Design the arm that carries one motor of a quadcopter. Positions are x, y in mm from the motor's axis, x outward.
- Motor: 31 mm base and 37 mm rotor, fixed from below with M3 on a 19 mm circle at 45 degrees to x. Motors with a 16 mm circle must fit too. A 7 mm washer and its screw under the shaft must come out with the motor in place.
- Body: two plates grip the arm inboard of x = -176, with M3 screws at (-185.8, 5.1) and (-182.9, -6.8). The opposite arm begins at the line through (-200.8, 0) and (-194.1, 10).
- A brace is fixed under it by M3 screws at (-53, -10) and (-61, -10).
- Load: 45 N upward at the motor. Tip mass is 0.15 kg; rotors hover at 84 to 129 Hz, and the first bending mode must stay below that.
- The same arm must fit left and right.
- The motor needs protection from side strikes.
- 8,000 a year.

Stiffness for little mass decides this part, so it is routed from 7 mm carbon-fibre laminate of 60 GPa and 500 MPa, plies along and across.

The shank is 11 mm wide. At its neck, 45 N x 178 mm = 8.0 N m on 90 mm³ gives 89 MPa. The motor rises 4.5 mm, a stiffness of 10 N/mm, which with 0.15 kg puts the first mode at 41 Hz.

The root widens to about 20 mm, so 17 mm is left beside a screw hole. Four slots take both motor circles, and the 7.5 mm centre hole lets the shaft's washer and screw out. A side lug carries the brace's screws, so the shank keeps its full section.

The pointed tip reaches about 8 mm past the rotor; a window in it saves mass. The arm points 34 degrees forward or back of straight sideways, so a wall at the aircraft's side meets the tip about 4 mm before the rotor. The tip does not cover the motor from ahead or behind: there a wall meets the rotor first, by 2 mm, and square to the arm the rotor stands 6 mm proud of the pad. So the arm as drawn misses the need for protection: the pad's four corners, now about 12.5 mm from the arm's centreline, must reach out to 20 mm. They then lead the 18.5 mm radius of the rotor by 1.5 mm square to the arm and by over 2 mm from ahead or behind, for about 2 g, and the gaps between them stay open for the motor's air. All holes are plain and go straight through, so the arm works either way up.

CAD program (build123d, mm):

```python
"""Arm."""

import math
from build123d import *

MOTOR_X, MOTOR_Y, ARM_ANGLE = 166.5, 133.5, 34
ARM_T = 7
M3_HOLE = 3.2
M3_CLOSE = 3.1
ARM_POST = (9.6, 33.8)
ARM_NUT = (18.7, 25.6)
CORNER_R = 2
ARM_LENGTH, ARM_W, ARM_TIP = 225, 11, 26.5
MOTOR_PCD, MOTOR_PCD_SMALL, SHAFT_HOLE = 19, 16, 7.5  # the 19 mm M3 standard motor face, slotted in to 16
LUG_HOLES = [(-53, -10), (-61, -10)]
PAD_EDGE = [(-17, ARM_W / 2, 12), (-10.5, 12.5, 3), (-4.5, 12.5, 2), (0, 9.3, 2), (4.5, 12.7, 2), (9.5, 12.3, 2), (11, 10, 2), (19, 7.6, 20)]
LUG_EDGE = [(-70, -ARM_W / 2), (-64, -14, 3), (-50, -14, 3), (-45, -ARM_W / 2)]
ROOT_EDGE = [(-178, ARM_W / 2), (-183, 10.2), (-193.3, 10.2, 1), (ARM_TIP - ARM_LENGTH - 0.3, 2.5, 1), (-189.5, -3.5, 6), (-186.5, -10.2), (-179.5, -10.2), (-177, -ARM_W / 2)]
TIP_WINDOW = [(12, 0), (14.5, 4), (20.5, 1.8), (20.5, -1.8), (14.5, -4)]


def rounded(corners, radius=CORNER_R):
    """A face through corners (x, y) or (x, y, radius)."""
    with BuildSketch(mode=Mode.PRIVATE) as sketch:
        with BuildLine():
            FilletPolyline([c[:2] for c in corners], radius=[c[2] if len(c) > 2 else radius for c in corners], close=True)
        make_face()
    face = sketch.face()
    return face if face.normal_at().Z > 0 else -face


def other_end(corners):
    return [(x, -y, *rest) for x, y, *rest in reversed(corners) if y]


def polar(radius, angle):
    return radius * math.cos(math.radians(angle)), radius * math.sin(math.radians(angle))


def in_arm(x, y):
    """A point of the body's plan, on the front right arm."""
    c, s = polar(1, ARM_ANGLE)
    return (x - MOTOR_X) * c + (y - MOTOR_Y) * s, (y - MOTOR_Y) * c - (x - MOTOR_X) * s


with BuildPart() as arm:
    with BuildSketch():
        add(rounded([(ARM_TIP + 1, 0, 1.5), *reversed(PAD_EDGE), *ROOT_EDGE, *LUG_EDGE, *reversed(other_end(PAD_EDGE))]))
        add(rounded(TIP_WINDOW, 1.3), mode=Mode.SUBTRACT)
        with PolarLocations((MOTOR_PCD + MOTOR_PCD_SMALL) / 4, 4, 45):
            SlotCenterToCenter((MOTOR_PCD - MOTOR_PCD_SMALL) / 2, M3_HOLE, mode=Mode.SUBTRACT)
    extrude(amount=ARM_T)
    Hole(SHAFT_HOLE / 2)
    with Locations(in_arm(*ARM_POST), in_arm(*ARM_NUT), *LUG_HOLES):
        Hole(M3_CLOSE / 2)

result = arm.part
```
